Inside a servo motor, a spring brake grips a lined steel disc. Your hub ties that disc to the shaft in rotation and lets it float along it.

Datum: the shaft's 31 mm shoulder, which the hub butts against. The seat behind it is 24.98 across, with a key 8 x 7 x 20 that lies 4 deep in the shaft, its middle 11 from the datum. A circlip 25 x 1.2, whose groove begins at 22, keeps the hub against the shoulder. The disc is 2 mm thick and lies from 19 to 21; its lining starts at 65 mm diameter, and the disc's bore will be cut to suit the hub. A fixed plate with a 48 mm bore surrounds the hub from 12 to 17. The brake's armature, with a 35 mm bore, begins at 23 and moves up to 0.2 nearer as the lining wears.

The brake holds 23 N m at its lining's least friction, 0.3; a dry lining can reach 0.45, which makes 35 N m. It is slid over the hub by hand during assembly. 6,000 a year.

Teeth and keyway run straight through, so the hub can be pressed in one stroke and sintered, with only the bore ground afterwards. Cutting the teeth would cost more for no gain.

It has 16 teeth, about 44 over the tips, which leaves 2 mm inside the fixed plate. At a mean radius of 20.5 mm, 23 N m makes 1,120 N, or 70 N a tooth. On 2 mm of disc and the 1.6 mm of flank that touches between the rounded corners, that is about 22 MPa; if only four teeth carry, it is about 90.

The key sees 1,840 N on 12 x 3 mm, 51 MPa. At 35 N m these pressures rise by half: to 33 MPa on the teeth, about 133 if only four carry, and 78 on the key. Mild steel still bears that. Over the keyway's corners 2.8 mm of metal remain below the teeth.

The hub is 22 long, from the shoulder to the circlip. It reaches 1 mm past the disc and stops 1 mm before the armature, 0.8 when the lining is worn. The teeth are chamfered at both ends, so the disc finds its way on.

CAD program (build123d, mm):

```python
"""Brake hub."""

import math
from build123d import *

SPLINES = 16
SPLINE_ROOT = 19
SPLINE_TIP = 22
SPLINE_W = 4
HUB_BORE = 25
HUB_L = 22
KEY_W = 8
KEY_IN_HUB = 3.3
SHAFT_PLAY = 0.02


def polar(r, angle):
    return r * math.cos(math.radians(angle)), r * math.sin(math.radians(angle))


def turn(point, angle):
    """A point (x, y, ...) turned about the axis."""
    c, s = polar(1, angle)
    return (point[0] * c - point[1] * s, point[0] * s + point[1] * c, *point[2:])


def around(points, count):
    """Points repeated evenly round the axis."""
    return [turn(p, 360 * k / count) for k in range(count) for p in points]


def outline(points, plane=Plane.XY):
    """A closed outline through (x, y) or (x, y, corner radius)."""
    with BuildSketch(plane) as sketch:
        with BuildLine():
            Polyline(*[p[:2] for p in points], close=True)
        make_face()
        for x, y, radius in (p for p in points if len(p) > 2):
            fillet(sketch.vertices().sort_by_distance((x, y, 0))[0], radius)
    return sketch.sketch


def section(points):
    """Half a section through the axis, from (radius, z) or (radius, z, corner radius)."""
    return outline(points, Plane.XZ)


def bore_cut(path, stock=0):
    """All inside a turned outline."""
    way = math.copysign(stock, path[0][1] - path[-1][1])
    start = [(0, path[0][1] + way), (path[0][0], path[0][1] + way)] if stock else [(0, path[0][1])]
    return section([*start, *path, (0, path[-1][1])])


def spline_outline(play=0):
    root, tip, w = SPLINE_ROOT + 2 * play, SPLINE_TIP + 2 * play, SPLINE_W / 2 + play
    return around([(root, -w, 0.8), (tip, 0.5 - w, 0.8), (tip, w - 0.5, 0.8), (root, w, 0.8)], SPLINES)


def hub_bore(d=HUB_BORE):
    with BuildSketch() as bore:
        Circle(d / 2)
        RectangleRounded(HUB_BORE / 2 + KEY_IN_HUB, KEY_W + SHAFT_PLAY, 0.25, align=(Align.MIN, Align.CENTER))
    return bore.sketch


bore = HUB_BORE

with BuildPart() as hub:
    with BuildSketch():
        add(outline(spline_outline()))
        add(hub_bore(bore), mode=Mode.SUBTRACT)
    extrude(amount=HUB_L)
    for z, way in ((0, 1), (HUB_L, -1)):
        revolve(bore_cut([(HUB_BORE / 2 + 0.7, z), (HUB_BORE / 2 + 0.1, z + way * 0.5)]), Axis.Z, mode=Mode.SUBTRACT)
        lead = [(SPLINE_TIP - 1.5, z), (SPLINE_TIP + 1, z), (SPLINE_TIP + 1, z + way * 0.8), (SPLINE_TIP - 0.3, z + way * 0.8)]
        revolve(section(lead), Axis.Z, mode=Mode.SUBTRACT)  # leads the teeth into the disc

result = hub.part
```
